Four slim cylinders a year are needed for air-moved holding magnets along the edge of a robot gripper. From the lower face upward: a foot with an M27 × 1 thread, 6.5 mm long and with an O-ring at its flange, closes the bottom. A piston for a 24 mm bore goes in from above and travels 15 mm, with its guide band reaching down to 14 mm. A head with a 23.95 mm spigot, 5 mm deep, closes the top at 48 mm, held by four M3 screws on a 25 mm square. Both air lines enter that head. The one for lifting leaves it downward 7 mm left and 13.2 mm in front of the axis, and must reach the space under the piston at up to 6 bar. A plate 16.5 mm behind the axis takes four M3 screws, 8.3 mm either side, at 20 and 40 mm. Knocks reach 200 N.

Foot thread and piston bore have to share one axis, or the magnet scrapes in its foot. So this is one piece of 6061, milled 33 mm square, with thread and bore cut in a single chucking. It is then hard-anodised with all its threads masked, as the layer would make them bind, and the bore is polished.

The bore leaves 4.5 mm of wall at the sides, and the corners hold the M3 threads. The lifting air comes down a 3 mm hole drilled in the front wall, with 1.4 mm left to the bore. At the bottom a keyseat cutter opens a 3 mm high notch from the hole into the space under the piston. The notch ends at 13.5 mm, just below the band's lowest point, so the band never crosses it.

A cone at the top eases the O-ring into the bore. The M3 threads at the back are only 4.8 mm deep, to stay clear of it. An M5 port low on one side is plugged. A shallow groove runs round the outside at 14 mm.

The model, in build123d:

```python
"""Side barrel."""

from math import hypot, radians, tan
from typing import NamedTuple
from build123d import *

SEAL_LEAD_D = 0.9
SEAL_LEAD_L = 1.6
FOOT_SEAL_DEPTH = 1.2
FOOT_SEAL_W = 2.2
PORT_FACE_D, PORT_FACE = 9, 0.3
SIDE_W, SIDE_R = 33, 4
BARREL_H = 48
SEAM_Z, SEAM_W, SEAM_DEPTH = 14, 0.5, 0.3
TIE_XY = SIDE_W / 2 - SIDE_R
BASE_PORT_Z = 9
SIDE_PORT_X = 7
GALLERY_D, GALLERY_Y, GALLERY_END = 3, -13.2, 13  # leads the release air down the wall
NOTCH_D, NOTCH_H, NOTCH_PAST = 12, 3, 0.8  # a keyseat cutter opens the gallery to the room under the piston
SIDE_SCREW_X, SIDE_SCREW_ROWS = 8.3, (20, 40)
SIDE_BORE = 24
SIDE_THREAD = 27
SIDE_THREAD_END = 8
SIDE_CORE_END = 13.5
AIR_THREAD = 9.73
AIR_THREAD_PITCH = 0.907
SIDES = (-1, 1)
DOWN = (0, 0, -1)
RIGHT = (1, 0, 0)
FRONT = (0, -1, 0)
BACK = (0, 1, 0)
STANDING, HANGING = (Align.CENTER, Align.CENTER, Align.MIN), (Align.CENTER, Align.CENTER, Align.MAX)
PITCH = {2.5: 0.45, 3: 0.5, 4: 0.7, 5: 0.8, 6: 1, 8: 1.25, 10: 1.5, AIR_THREAD: AIR_THREAD_PITCH}  # ISO 261 coarse, and G1/8
TAP_DRILL = {2.5: 2.05, 3: 2.5, 4: 3.3, 5: 4.2, 6: 5, 8: 6.8, 10: 8.5}
DRILL_POINT = 118
LEAD_IN = 0.4


class Drilling(NamedTuple):
    """A hole from its mouth along way. Depths count from the mouth; a blind hole ends in the drill's point."""

    at: tuple
    way: tuple
    d: float
    depth: float
    through: bool = False
    thread: float = 0
    thread_depth: float = 0
    recess_d: float = 0
    recess: float = 0
    sink_d: float = 0
    reamed: bool = False


def tapped_through(at, way, m, depth, **more):
    return Drilling(at, way, TAP_DRILL[m], depth, through=True, thread=m, thread_depth=depth, **more)


def tapped_blind(at, way, m, thread_depth, depth=None, **more):
    return Drilling(at, way, TAP_DRILL[m], depth or thread_depth + 2 * PITCH[m], thread=m, thread_depth=thread_depth, **more)


def facing(at, way):
    """A place at a point, with its z axis along way."""
    return Location(Plane(at, x_dir=BACK if way[0] else RIGHT, z_dir=way))


def cut_holes(holes):
    """Cuts the holes in the part that is being built, all of one kind at a time."""
    kinds = {}
    for hole in holes:
        kinds.setdefault(hole._replace(at=None, way=None), []).append(facing(hole.at, hole.way))
    for hole, places in kinds.items():
        with Locations(*places):
            Cylinder(hole.d / 2, hole.depth, align=STANDING, mode=Mode.SUBTRACT)
            if hole.thread:
                Cylinder(hole.thread / 2, hole.thread_depth, align=STANDING, mode=Mode.SUBTRACT)
            if hole.recess:
                Cylinder(hole.recess_d / 2, hole.recess, align=STANDING, mode=Mode.SUBTRACT)
            if hole.sink_d:
                with Locations((0, 0, hole.recess)):
                    Cone(hole.sink_d / 2, hole.d / 2, (hole.sink_d - hole.d) / 2, align=STANDING, mode=Mode.SUBTRACT)
            if not hole.through:
                with Locations((0, 0, hole.depth)):
                    Cone(hole.d / 2, 0, hole.d / 2 / tan(radians(DRILL_POINT / 2)), align=STANDING, mode=Mode.SUBTRACT)


def half_section(points):
    """Half the section of a round piece, from (diameter, z) corners."""
    with BuildSketch(Plane.XZ, mode=Mode.PRIVATE) as section:
        Polygon(*[(d / 2, z) for d, z in points], align=None)
    return section.sketch


def foot_seat(thread, thread_end, core_end):
    """A body's bore from below: lead-in, seat of the foot's O-ring, thread, core."""
    mouth = thread - 2 + 2 * FOOT_SEAL_DEPTH
    return [(mouth + 0.6, 0), (mouth, LEAD_IN), (mouth, FOOT_SEAL_W), (thread, FOOT_SEAL_W), (thread, thread_end), (thread - 1, thread_end), (thread - 1, core_end)]


TIES = [(s * TIE_XY, t * TIE_XY) for s in SIDES for t in SIDES]
GALLERY = (-SIDE_PORT_X, GALLERY_Y)
NOTCH = tuple(value * (1 + (NOTCH_PAST - NOTCH_D / 2) / hypot(*GALLERY)) for value in GALLERY)
BARREL_INSIDE = [
    *foot_seat(SIDE_THREAD, SIDE_THREAD_END, SIDE_CORE_END), (SIDE_BORE + 2 * LEAD_IN, SIDE_CORE_END), (SIDE_BORE, SIDE_CORE_END + LEAD_IN),
    (SIDE_BORE, BARREL_H - SEAL_LEAD_L), (SIDE_BORE + SEAL_LEAD_D, BARREL_H),
]
BARREL_HOLES = [
    *[tapped_blind((x, y, BARREL_H), DOWN, 3, 9) for x, y in TIES],
    Drilling((*GALLERY, BARREL_H), DOWN, GALLERY_D, BARREL_H - GALLERY_END),
    *[tapped_blind((s * SIDE_SCREW_X, SIDE_W / 2, z), FRONT, 3, 4.8, depth=5.6) for s in SIDES for z in SIDE_SCREW_ROWS],
    tapped_through((-SIDE_W / 2, 0, BASE_PORT_Z), RIGHT, 5, 4.5, recess_d=PORT_FACE_D, recess=PORT_FACE),
]

with BuildPart() as barrel:
    with BuildSketch():
        RectangleRounded(SIDE_W, SIDE_W, SIDE_R)
    extrude(amount=BARREL_H)
    revolve(half_section([(0, 0), *BARREL_INSIDE, (0, BARREL_H)]), Axis.Z, mode=Mode.SUBTRACT)
    with Locations((*NOTCH, SIDE_CORE_END)):
        Cylinder(NOTCH_D / 2, NOTCH_H, align=HANGING, mode=Mode.SUBTRACT)
    with BuildSketch(Plane.XY.offset(SEAM_Z)):
        Rectangle(2 * SIDE_W, 2 * SIDE_W)
        RectangleRounded(SIDE_W - 2 * SEAM_DEPTH, SIDE_W - 2 * SEAM_DEPTH, SIDE_R - SEAM_DEPTH, mode=Mode.SUBTRACT)
    extrude(amount=SEAM_W, mode=Mode.SUBTRACT)
    cut_holes(BARREL_HOLES)

result = barrel.part
```
